Inside the hollow column of a sack-lifting arm, a 10 mm polyurethane air tube must pass from the column's side to its top, and must be replaceable once the column is closed. Design the piece that leads it. The column is a 219 × 6 mm pipe, open at the top while this piece goes in. The air tube enters through the pipe's side 1,420 mm above the floor, square to the axis, through a stock grommet made for a 19 mm bore. It leaves up a 25 mm bore on the column's axis, whose lower mouth is 2,305 mm above the floor; a fitting fills that bore from 2,450 mm up. There is no load beyond pushing the tube through. The surroundings are dusty, and 300 are needed a year.

The air tube has to find a 25 mm bore nearly 900 mm above its entry, out of sight, so it needs a continuous path. A bent steel tube, 22 × 1.5 mm in S235, gives the grommet its 19 mm bore and can be welded into the column's side.

One 90° bend of 66 mm centreline radius, three tube diameters, turns the path upward. The long leg rises 905 mm from the entry's centreline and ends 20 mm inside the upper bore, with 1.5 mm clearance all round, so the air tube cannot miss it.

The short leg ends 113.5 mm from the axis, 4 mm outside the pipe, which leaves an edge to weld. To fit it, the piece is lowered through the open top with this leg drawn back 12 mm, enough to clear the inner wall at 103.5 mm, and then pushed out through the hole.

The model, in FreeCAD:

```python
"""Guide tube. The origin lies on the column's axis, level with the entry's centreline, 1420 above the floor; z points up."""

import math

import FreeCAD as App
import Part
from FreeCAD import Vector

PIPE_D = 219
COLUMN_H = 2335
GUIDE_D, GUIDE_WALL, GUIDE_R = 22, 1.5, 66  # leads the air tube from the column's flank into the spigot
GUIDE_Z, GUIDE_OUT, GUIDE_IN_SPIGOT = 1420, PIPE_D / 2 + 4, 20
SPIGOT_TAIL_L = 30
GUIDE_L = COLUMN_H - SPIGOT_TAIL_L + GUIDE_IN_SPIGOT - GUIDE_Z

bend_start = Vector(GUIDE_R, 0, 0)
bend_end = Vector(0, 0, GUIDE_R)
m = GUIDE_R * (1 - math.sqrt(0.5))
path = Part.Wire([
    Part.LineSegment(Vector(GUIDE_OUT, 0, 0), bend_start).toShape(),
    Part.Arc(bend_start, Vector(m, 0, m), bend_end).toShape(),
    Part.LineSegment(bend_end, Vector(0, 0, GUIDE_L)).toShape(),
])


def sweep(radius):
    circle = Part.Circle(Vector(GUIDE_OUT, 0, 0), Vector(-1, 0, 0), radius)
    return path.makePipeShell([Part.Wire(circle.toShape())], True, False)


guide = sweep(GUIDE_D / 2).cut(sweep(GUIDE_D / 2 - GUIDE_WALL))

result = guide
Part.show(result)
```
